We need the fixed foot of a toy robot that folds forward into a car. Datum in mm: floor under the rear axle, x left, y rearward, z up.

It sits on the chassis at z 5.8, within x ±15.4, from y -55.2 to -24. The chassis offers 2.2 holes at (±6, -29.5), in seats at z 15. It also has to keep down a roller, 8 x 3.2, whose 2 mm stubs lie at y -46, z 5.2, 8.4 overall.

The trunk hinges at y -30.5, z 16.5 on two headed 2 mm pins, 6.5 long, with heads from x ±18.2. Upright, its crosspiece must stop with its rear face at y -33.3, between z 31.6 and 34.8, under 0.34 N m. A flange runs back from that face above z 33.4, and the foot must stay below it. Folded, it brings down a loop, 5 wide inside and sprung forward with about 2.3 N (0.5 N more per mm pushed back), whose rear bar has its front edge at y -52.6 and its top at z 12.7; the corner between them is bevelled 0.4 at 45 degrees. Hold that with 2.5 N; if forced, it must slip off. Quantity: 300,000 a year.

The foot hinges, stops and latches the trunk, so all three features belong in one piece. It is an ABS shell, 1.3 mm thick and open below.

A fin rises to z 33 and meets the crosspiece 16 mm above the hip. There 0.34 N m becomes about 21 N. The fin is 4 mm wide and about 4.5 deep at its root and tapers upward, which keeps bending near 15 MPa.

The latch is a post 3.8 mm wide and 2.3 thick. Its barb stands out 1.2 mm and overlaps the loop by 1.0. The underside slopes at 45 degrees, so a hard pull pushes the sprung loop off. Without friction the loop would start to slide at the spring's own 2.3 N and come off 1.0 mm further back, at 2.3 + 0.5 = 2.8 N; with a friction coefficient of 0.2 it doesn't move below 2.3 x 1.2 / 0.8, or about 3.4 N. So the barb holds 2.5 N even without friction, but the loop would then creep back by (2.5 - 2.3) / 0.5 = 0.4 mm: keep grease off the barb. A slot behind the post lets the mould's core form the barb and gives the roller room.

The pins press into blind 1.97 mm holes that stop them at x 11.7, so their heads can't clamp the trunk. Short ribs reach down over the roller's stubs.

The model, in CadQuery:

```python
"""Foot."""

import math
import cadquery as cq

WALL = 1.3
DRAFT = 1.0
DEEP_DRAFT = 0.6
PLAY = 0.2
LEAD_IN = 0.3
PILOT_D = 1.6
BOSS_D = 4.0
PIN_BORE = 2.2
PIN_SEAT = 1.97
PIN_LENGTH = 6.5
EYE_R = 2.2
HIP = (-30.5, 16.5)
HIP_BOSS_X, HIP_EYE_X = (10.6, 14.6), (15.7, 18)
HIP_HEAD_X = HIP_EYE_X[1] + PLAY
ROLLER_Y = -46
ROLLER_D = 8
ROLLER_LIFT = 1.2
ROLLER = (ROLLER_Y, ROLLER_D / 2 + ROLLER_LIFT)
DECK_Z = 5.8
TOE_PLAN = [(9.4, -55.2), (14.9, -51.2), (15.4, -39)]
FOOT_SCREW = (6, -29.5)
FOOT_SEAT_Z = 15
FOOT_REAR_Y, FOOT_BEVEL_X = -24.4, (13.8, 15.6)
FOOT_SIDE = [(-56, 8.6), (-38.9, 11.3), (-33.7, 24.3), (-20, 24.3)]
FOOT_PANEL = [(-8, 19.4), (8, 19.4), (8, 23.2), (-8, 23.2)]
STEP_X, STEP_Y, STEP_H = (3.2, 13.7), (-33.6, -26), 1.4
SLOT_X, SLOT_END_Y, POST_Y, POST_Z, BARB = 2.0, -38.4, (-55.2, -52.8), (8, 17.4), 1.2
FIN_X, FIN_REAR_Y, FIN_TOP_Z = 2.0, (-28.5, -31.6), 33
PIPING_W, PIPING_H = 0.8, 0.45
PIPING = [[(13.4, 11.4), (13.4, 21), (12.6, 22.2), (11.3, 22.6), (10, 22.2), (9.2, 21), (9.2, 13.8), (8.1, 11.4)],
          [(13.4, 17.8), (4, 17.8), (4, 16.6), (5.2, 14.8), (5.4, 11.4)], [(13.4, 14), (9.2, 14)]]
CROSSPIECE_Y = (-34.6, -33.3)
BAR_Y = (-36.3, -34.3)
LATCH_GAP, LOOP_BEVEL = 0.1, 0.4  # height left between the folded loop and the barb; bevel on the loop's top front corner
BARB_Z = HIP[1] + BAR_Y[1] - HIP[0] - LOOP_BEVEL - PLAY + LATCH_GAP
FAR = 150


def box(u0, u1, v0, v1):
    return [(u0, v0), (u1, v0), (u1, v1), (u0, v1)]


def span(middle, width):
    return middle - width / 2, middle + width / 2


def inset(points, by):
    """The outline with every side moved inward."""
    corners = [cq.Vector(*p) for p in points]
    sides = [b - a for a, b in zip(corners, corners[1:] + corners[:1])]
    way = math.copysign(1, sum(a.cross(s).z for a, s in zip(corners, sides)))
    normals = [cq.Vector(-s.y, s.x).normalized() * way for s in sides]
    moved = [p + (a + b) * (by / (1 + a.dot(b))) for p, a, b in zip(corners, normals[-1:] + normals, normals)]
    return [(p.x, p.y) for p in moved]


def lofted(*sections):
    wires = [cq.Wire.makePolygon([cq.Vector(*p) for p in s], close=True) for s in sections]
    return cq.Workplane(obj=cq.Solid.makeLoft(wires, True))


def stacked(rows):
    """A loft through plans at their heights."""
    return lofted(*([(x, y, z) for x, y in plan] for z, plan in rows))


def pad(points, start, end, draft=DRAFT):
    """An upright extrusion, which narrows by its draft toward its end."""
    return stacked([(start, points), (end, inset(points, abs(end - start) * math.tan(math.radians(draft))))])


def peg(axis, centre, d, start, end, draft=DRAFT):
    """A round boss or hole, d across at its start."""
    length, way = abs(end - start), math.copysign(1, end - start)
    if axis == "x":
        base, direction = cq.Vector(start, *centre), cq.Vector(way, 0, 0)
    else:
        base, direction = cq.Vector(*centre, start), cq.Vector(0, 0, way)
    if draft:
        tip_r = d / 2 - length * math.tan(math.radians(draft))
        return cq.Workplane(obj=cq.Solid.makeCone(d / 2, tip_r, length, base, direction))
    return cq.Workplane(obj=cq.Solid.makeCylinder(d / 2, length, base, direction))


def bore(axis, centre, d, mouth, end):
    """A straight hole with a lead-in at its mouth."""
    inward = math.copysign(LEAD_IN, end - mouth)
    return peg(axis, centre, d, mouth, end, 0).union(peg(axis, centre, d + 2 * LEAD_IN, mouth, mouth + 2 * inward, 45))


def pair(*features):
    """Features of the left side, and their twins on the right."""
    left = [s for feature in features for s in feature.solids().vals()]
    return cq.Workplane("XY").newObject([*left, *(s.mirror("YZ") for s in left)])


def stroke(path, width):
    """The outline of a band along a path."""
    ways = [(cq.Vector(*b) - cq.Vector(*a)).normalized() for a, b in zip(path, path[1:])]
    normals = [cq.Vector(-w.y, w.x) for w in ways]
    out = [(a + b) * (width / 2 / (1 + a.dot(b))) for a, b in zip(normals[:1] + normals, normals + normals[-1:])]
    return [(x + o.x, y + o.y) for (x, y), o in zip(path, out)] + [(x - o.x, y - o.y) for (x, y), o in zip(path, out)][::-1]


def foot_body(wall=0.0):
    """A plate that rises into a slope, with bevelled sides."""
    half = [*TOE_PLAN, (TOE_PLAN[-1][0], FOOT_REAR_Y)]
    plan = inset(half + [(-x, y) for x, y in half[::-1]], wall)
    side = inset([*FOOT_SIDE, (FOOT_SIDE[-1][0], 0), (FOOT_SIDE[0][0], 0)], wall)
    edge = [(y + dy, z - dz) for (y, z), (dy, dz) in zip(side, [(0, 1.3), (0.5, 1.5), (0.9, 0.6), (0, 0.6), (0, 0), (0, 0)])]
    inner, outer = FOOT_BEVEL_X
    rows = [(-outer, edge), (-inner, side), (inner, side), (outer, edge)]
    across = lofted(*([(x, y, z) for y, z in outline] for x, outline in rows))
    return pad(plan, DECK_Z - wall, FOOT_SIDE[-1][1] + 3, 0.8).intersect(across)


def on_slope(points, height):
    """A raised figure on the foot's slope."""
    (y0, z0), (y1, z1) = FOOT_SIDE[1:3]
    lean = (y1 - y0) / (z1 - z0)
    outline = [cq.Vector(x, y0 + (z - z0) * lean - height, z) for x, z in points]
    face = cq.Face.makeFromWires(cq.Wire.makePolygon(outline, close=True))
    figure = cq.Solid.extrudeLinear(face, cq.Vector(0, 0.99, -0.14).normalized() * (height + 0.3))
    skirt = cq.Solid.extrudeLinear(face, cq.Vector(0, 0.03, -1).normalized() * (height / lean + 0.6))  # plumb lower sides
    return cq.Workplane(obj=figure).union(cq.Workplane(obj=skirt))


(front, rear), (root, tip), top = POST_Y, POST_Z, FOOT_SIDE[-1][1]
step, stop = box(*STEP_X, *STEP_Y), CROSSPIECE_Y[1]

foot = (
    foot_body()
    .union(pair(stacked([(top - 0.6, step), (top + STEP_H, inset(step, 0.5))])))
    .union(on_slope(FOOT_PANEL, 0.3))
)
for line in PIPING:
    foot = foot.union(pair(on_slope(stroke(line, PIPING_W), PIPING_H)))

# fin: the stop of the upright trunk
fin = stacked([(top - 1.2, box(-FIN_X, FIN_X, stop - 0.15, FIN_REAR_Y[0])), (FIN_TOP_Z, box(0.3 - FIN_X, FIN_X - 0.3, stop, FIN_REAR_Y[1]))])
foot = foot.union(fin).cut(foot_body(WALL))

# slot, and the latch post with its barb and lead-in
slot = (
    cq.Workplane("XY", origin=(0, 0, DECK_Z - 1))
    .moveTo(-SLOT_X, rear)
    .lineTo(SLOT_X, rear)
    .lineTo(SLOT_X, SLOT_END_Y)
    .bezier([(SLOT_X, SLOT_END_Y + 1), (-SLOT_X, SLOT_END_Y + 1), (-SLOT_X, SLOT_END_Y)], includeCurrent=True)
    .close()
    .extrude(tip - DECK_Z + 1)
)
hook = [(front + 0.1, root), (front + 0.3, tip), (front + 1.5, tip), (rear + BARB, BARB_Z + BARB + 0.5), (rear + BARB, BARB_Z + BARB),
        (rear, BARB_Z), (rear, root)]
post = cq.Workplane("YZ", origin=(0.1 - SLOT_X, 0, 0)).polyline(hook).close().extrude(2 * (SLOT_X - 0.1))
foot = foot.cut(slot).union(post)

# keepers over the roller's stubs, screw bosses and hip bosses
keeper = pad(box(SLOT_X + 0.4, SLOT_X + 0.4 + WALL, *span(ROLLER_Y, 3.6)), root + 1.2, ROLLER[1] + PIN_BORE / 2)
web = pad(box(*HIP_BOSS_X, *span(HIP[0], 2 * EYE_R)), HIP[1], top - 1, -DEEP_DRAFT).intersect(
    cq.Workplane("XY").box(HIP_BOSS_X[1], 2 * FAR, FAR, centered=(False, True, False))
)
foot = (
    foot.union(pair(keeper))
    .union(pair(peg("z", FOOT_SCREW, BOSS_D, FOOT_SEAT_Z, top - 0.5, -DEEP_DRAFT)))
    .cut(pair(peg("z", FOOT_SCREW, PILOT_D, FOOT_SEAT_Z, top - 1.2, 0.5)))
    .union(pair(peg("x", HIP, 2 * EYE_R, *HIP_BOSS_X, 0), web))
    .cut(pair(bore("x", HIP, PIN_SEAT, TOE_PLAN[-1][0], HIP_HEAD_X - PIN_LENGTH)))
)

result = foot
```
